Small gearboxes for a robot's wheels and side brushes all need the same intermediate gear, six per robot, 180,000 a year. Distances run along its axis from its lower face.

- It turns on a fixed 2 mm steel pin, with 7.4 mm between the bosses.
- Driven by an 11-tooth pinion, module 0.5, 20 degrees, profile shift +0.35, at 11 mm centres, covering 0 to 3.5 mm. It must turn at a third of that pinion's speed.
- It drives wheels of 33 teeth at 11 mm or 44 teeth at 13.75 mm, same module, shift -0.35, which begin at 3.5 mm.
- Up to 2,100 rpm, and 20 mN m when a brush jams.
- Greased once, closed case, low noise.

A third of the speed from 11 teeth means 33, and the two larger mates at their centres both call for an 11-tooth pinion. Wheel and pinion are one acetal moulding, which runs quietly and needs no joint between them.

The wheel is 3 mm wide and stays clear of the next wheel, which starts at 3.5 mm. The pinion is 4 mm long, so the whole is 7 mm and has 0.4 mm of end play. With a shift of +0.35 the small pinion keeps a thick root; the wheel has -0.35 to match.

A jam puts 20 / 2.75 = 7.3 N on a pinion tooth. Over 3.5 mm of contact, with a form factor of 0.3, that is 14 MPa, easy for acetal.

The bore is 2.1 mm, with a small chamfer at each end to find the pin. All teeth lie in one mould half, so wheel and pinion stay concentric.

The part in CadQuery (millimetres):

```python
"""First gear."""

import math
import cadquery as cq


def polar(r, angle, centre=(0, 0)):
    return centre[0] + r * math.cos(math.radians(angle)), centre[1] + r * math.sin(math.radians(angle))


LEAD_IN = 0.3
FINE = (0.5, 11, 33)
PRESSURE_ANGLE, SHIFT, THINNING, GEAR_PLAY = 20, 0.35, 0.05, 0.1
GEAR_PIN = (2, 16)
GEAR_WIDTHS = [(3, 4), (3.5, 5), (4, 7.7)]  # wheel and pinion of each compound gear


def teeth(module, count, shift, z=0):
    """Involute teeth, the first on +x; a pinion's tips are shortened to keep a land."""
    alpha, pitch = math.radians(PRESSURE_ANGLE), module * count / 2
    base, root = pitch * math.cos(alpha), pitch - module * (1.25 - shift)
    tip = pitch + module * (1 + shift - (0.15 if shift > 0 else 0))
    middle = (base + tip) / 2
    involute = lambda a: math.tan(a) - a
    half = lambda r: math.degrees((math.pi / 2 + 2 * shift * math.tan(alpha) - THINNING / module) / count + involute(alpha) - involute(math.acos(min(base / r, 1))))
    profile = cq.Workplane("XY", origin=(0, 0, z)).moveTo(*polar(root, -half(base)))
    for k in range(count):
        a, b = 360 * k / count, 360 * (k + 1) / count
        profile = (
            profile.lineTo(*polar(base, a - half(base)))
            .threePointArc(polar(middle, a - half(middle)), polar(tip, a - half(tip)))
            .lineTo(*polar(tip, a + half(tip)))
            .threePointArc(polar(middle, a + half(middle)), polar(base, a + half(base)))
            .lineTo(*polar(root, a + half(base)))
        )
        if k < count - 1:
            profile = profile.lineTo(*polar(root, b - half(base)))
    return profile.close()


def pinion_teeth(stage, z):
    return teeth(stage[0], stage[1], SHIFT, z)


def wheel_teeth(stage):
    return teeth(stage[0], stage[2], -SHIFT)


driven = FINE
driving = FINE
widths = GEAR_WIDTHS[0]
bore = GEAR_PIN[0] + GEAR_PLAY
reach = bore / 2 + LEAD_IN

gear = (
    wheel_teeth(driven).extrude(widths[0])
    .union(pinion_teeth(driving, widths[0]).extrude(widths[1]))
    .cut(cq.Workplane("XY").circle(bore / 2).extrude(sum(widths)))
)

# Chamfers the mouths of the bore
result = (
    gear.edges("%CIRCLE")
    .edges(cq.selectors.BoxSelector((-reach, -reach, -1), (reach, reach, sum(widths) + 1), boundingbox=True))
    .chamfer(LEAD_IN)
)
```
